- Holds a robot's bumper bar off the end cover. Two posts carry one bar.
- Bar: round, 12 mm, lying across the post, with its axis 24 mm from the cover's outer face. It has an M4 thread, 9 mm deep, facing the cover.
- Cover: flat, 2.5 mm thick here, with a 4.5 mm hole. An M4 screw comes from inside the body and reaches 28.2 mm beyond the cover's inner face.
- Loads at the bar's axis, for each post: 250 N toward the cover in a collision, 125 N upward when the robot is lifted by the bar.
- Fingers go round the bar next to it, so no sharp points.
- Outdoors; 2,000 a year.

The screw can do the holding, so the post is a plain spacer: 10 mm 6061 bar, faced, drilled 4.5 mm and parted on the lathe, then anodised.

A ball mill of the bar's size cuts a saddle in the outer end. A flat end would touch the bar along a line and let it rock. At the saddle's middle the post is 18 mm long, so the screw passes 20.5 mm of cover and post and has 7.7 mm of thread in the bar.

A full saddle would end in two thin horns. The post is cut off at 20 mm, which leaves a land about 0.5 mm wide on each side.

The lift sets the diameter. 125 N x 24 mm = 3 N m tips the post over its foot, 5 mm from the screw, and adds 600 N to the screw. An M4's tightening force covers that. The collision presses the foot with only 4 MPa.

The part in CadQuery (millimetres):

```python
"""Bumper post. The saddle's horns are cut back to a land."""

import cadquery as cq

M4_CLEAR = 4.5
NOSE_X = 196
COVER_T = 2.5
BAR_D = 12
BAR_X = 222.5
POST_D = 10
POST_L = BAR_X - NOSE_X - COVER_T  # from the cover to the bar's axis

bar = (
    cq.Workplane("XZ", origin=(0, 0, POST_L))
    .circle(BAR_D / 2)
    .extrude(BAR_D / 2, both=True)
)

post = (
    cq.Workplane("XY")
    .circle(POST_D / 2)
    .circle(M4_CLEAR / 2)
    .extrude(POST_L - BAR_D / 3)
    .cut(bar)
)

result = post
```
